The drone's tail has a level middle and two sides that slope down at 45°. This is the corner piece that joins them, 300 a year. Ideally it fits left and right.

Datum: the corner where the two mid-planes meet; distances aft are from the leading edge. Both panels have the same symmetrical section, a four-digit aerofoil of 179 mm chord and 10% thickness, plus a thickness that grows evenly from nothing at the nose to 1.4 mm at the trailing edge, inside a 0.7 mm skin. They stop 24.9 mm from the corner. In each, a 10 mm carbon spar lies 41 mm aft and ends 3.7 mm past the panel's end. The sloping panel has a web whose front face is 125 mm aft, and a control surface on a 3 mm hinge pin, 135 mm aft, which reaches 6.4 mm into your part.

Each half of the tail carries about 60 N of air load. Keep it light: it is at the far end of the aircraft. Sun and rain.

A hollow, curved aerofoil with sockets in both ends is hard to mill, and 300 a year are few for a mould. I print it in ASA, which stands sunlight, and paint it.

The outside is the panels' section over their skins, swept through 45°. To meet both panels without a kink 24.9 mm from the corner, the bend needs 24.9 / tan 22.5° = 60 mm radius.

A spigot 10 mm long at each end slips inside the panel's skins for bonding and stops ahead of the web. A 10.3 mm socket takes the spar and goes 4 mm past the shoulder, so the spars carry the load into the elbow and not the thin skins alone.

Each end also has a 3.1 mm hole, 7 mm deep, for the hinge pin. Only the sloping side uses it, but with both ends alike the same elbow, tilted by 45°, fits the other side. Three passages along the bend take out weight.

The model, in CadQuery:

```python
"""Tail elbow. The bend between the flat and a slope, about their corner."""

import math
import cadquery as cq

GLUE = 0.14  # bond line
PLY = 3
SKIRT, DRAFT = 10, 4  # every skin is formed this far past its seam, then trimmed
TAIL_SKIN = 0.7
EDGE = 0.7  # half thickness of a trailing edge, inside the skin
CONTROLS = {"Aileron": (7.6, 56, 548), "Ruddervator": (5, 44, 464)}
CONTROL_RIB = 10
HINGE_PIN = (3, 16)
TAIL_SPAR = (10, 8)
TAIL_CHORD = 179
TAIL_THICK = 0.1
TAIL_SLOPE = 45
ELBOW_R = 60
TAIL_SPAR_X = -41
SPIGOT = 10
SPAR_SOCKET = 14


def tan(degrees):
    return math.tan(math.radians(degrees))


def skirted(points):
    """A half section's control points, run on past the seam with draft."""
    first, last = points[0][0], points[-1][0]
    drops = (SKIRT / 5, SKIRT)
    return [*[(first + d * tan(DRAFT), -d) for d in drops[::-1]], *points, *[(last - d * tan(DRAFT), -d) for d in drops]]


def grown(points, wall):
    """The control points of a section, moved outward by a wall."""
    here = [cq.Vector(*p) for p in points]
    legs = [(b - a).normalized() for a, b in zip(here, here[1:])]
    out = []
    for p, before, after in zip(here, [legs[0], *legs], [*legs, legs[-1]]):
        way = (before + after).normalized()
        normal = cq.Vector(way.y, -way.x)
        out.append(p + normal * (wall / math.sqrt(way.dot(after))))
    return out


def section_of(p):
    """The closed section under a uniform cubic B-spline with these control points."""
    knots = [
        p[0],
        (p[1] * 3 + p[2] * 7 + p[3] * 2) * (1 / 12),
        *[(a + b * 4 + c) * (1 / 6) for a, b, c in zip(p[2:-4], p[3:-3], p[4:-2])],
        (p[-2] * 3 + p[-3] * 7 + p[-4] * 2) * (1 / 12),
        p[-1],
    ]
    curve = cq.Edge.makeSpline(
        knots,
        tangents=[(p[1] - p[0]) * 3, (p[-1] - p[-2]) * 3],
        parameters=[float(i) for i in range(len(knots))],
        scale=False,
    )
    return cq.Wire.assembleEdges([curve, cq.Edge.makeLine(p[-1], p[0])])


def foil_height(u, chord, thick):
    """Half thickness of a NACA four-digit section, at a share u of the chord."""
    half = 5 * thick * (0.2969 * math.sqrt(u) - 0.126 * u - 0.3516 * u ** 2 + 0.2843 * u ** 3 - 0.1036 * u ** 4)
    return chord * half + EDGE * u


def foil_net(chord, thick):
    shares = [(i / 20) ** 2 for i in range(20)] + [0.94, 1 - 3 * EDGE / chord, 1 - EDGE / chord]
    return skirted([(-u * chord, foil_height(u, chord, thick)) for u in shares] + [(-chord - EDGE / 2, -EDGE / 2)])


ELBOW_REACH = ELBOW_R * tan(TAIL_SLOPE / 2)
RUDDER_X = CONTROLS["Ruddervator"][1] - TAIL_CHORD


def foil_outline(wall, tail=None):
    """A symmetric section in (x, height), cut off at x = tail."""
    half = section_of(grown(foil_net(TAIL_CHORD, TAIL_THICK), wall))
    outline = cq.Sketch().face(half).face(half.mirror("XZ"), mode="i")
    if tail is not None:
        outline = outline.push([(tail + TAIL_CHORD / 2, 0)]).rect(TAIL_CHORD, TAIL_CHORD, mode="i")
    return outline


# the face of the spar behind which the nose turns
TAIL_WEB = RUDDER_X + CONTROLS["Ruddervator"][0] + TAIL_SKIN + 1.2
TAIL_HOLLOWS = [(-21, 22, 10), (-76, 50, 11), (-113, 18, 8)]  # x, length and height of the passages along the bend


def tail_end(body, plane):
    """The spigot, spar socket and hinge pin's hole of one end, on the plane of its shoulder."""
    spigot = cq.Workplane(plane).placeSketch(foil_outline(-GLUE, TAIL_WEB + PLY + GLUE)).extrude(SPIGOT)
    socket = (
        cq.Workplane(plane)
        .workplane(offset=SPIGOT - SPAR_SOCKET)
        .pushPoints([(TAIL_SPAR_X, 0)])
        .circle((TAIL_SPAR[0] + 0.3) / 2)
        .extrude(SPAR_SOCKET)
    )
    pin = (
        cq.Workplane(plane)
        .pushPoints([(RUDDER_X, 0)])
        .circle((HINGE_PIN[0] + 0.1) / 2)
        .extrude(-(HINGE_PIN[1] - CONTROL_RIB + 1))
    )
    return body.union(spigot).cut(socket).cut(pin)


slope = math.radians(TAIL_SLOPE)
down = cq.Vector(0, math.cos(slope), -math.sin(slope))
ends = [
    cq.Plane((0, -ELBOW_REACH, 0), (1, 0, 0), (0, -1, 0)),
    cq.Plane(down * ELBOW_REACH, (1, 0, 0), down),
]
bend = (0, -ELBOW_R), (-1, -ELBOW_R)

elbow = cq.Workplane(ends[0]).placeSketch(foil_outline(TAIL_SKIN)).revolve(TAIL_SLOPE, *bend)
for x, length, high in TAIL_HOLLOWS:
    elbow = elbow.cut(
        cq.Workplane(ends[0]).pushPoints([(x, 0)]).slot2D(length, high).revolve(TAIL_SLOPE, *bend)
    )
for end in ends:
    elbow = tail_end(elbow, end)
    for x, length, high in TAIL_HOLLOWS:
        elbow = elbow.cut(cq.Workplane(end).pushPoints([(x, 0)]).slot2D(length, high).extrude(SPIGOT))

result = elbow
```
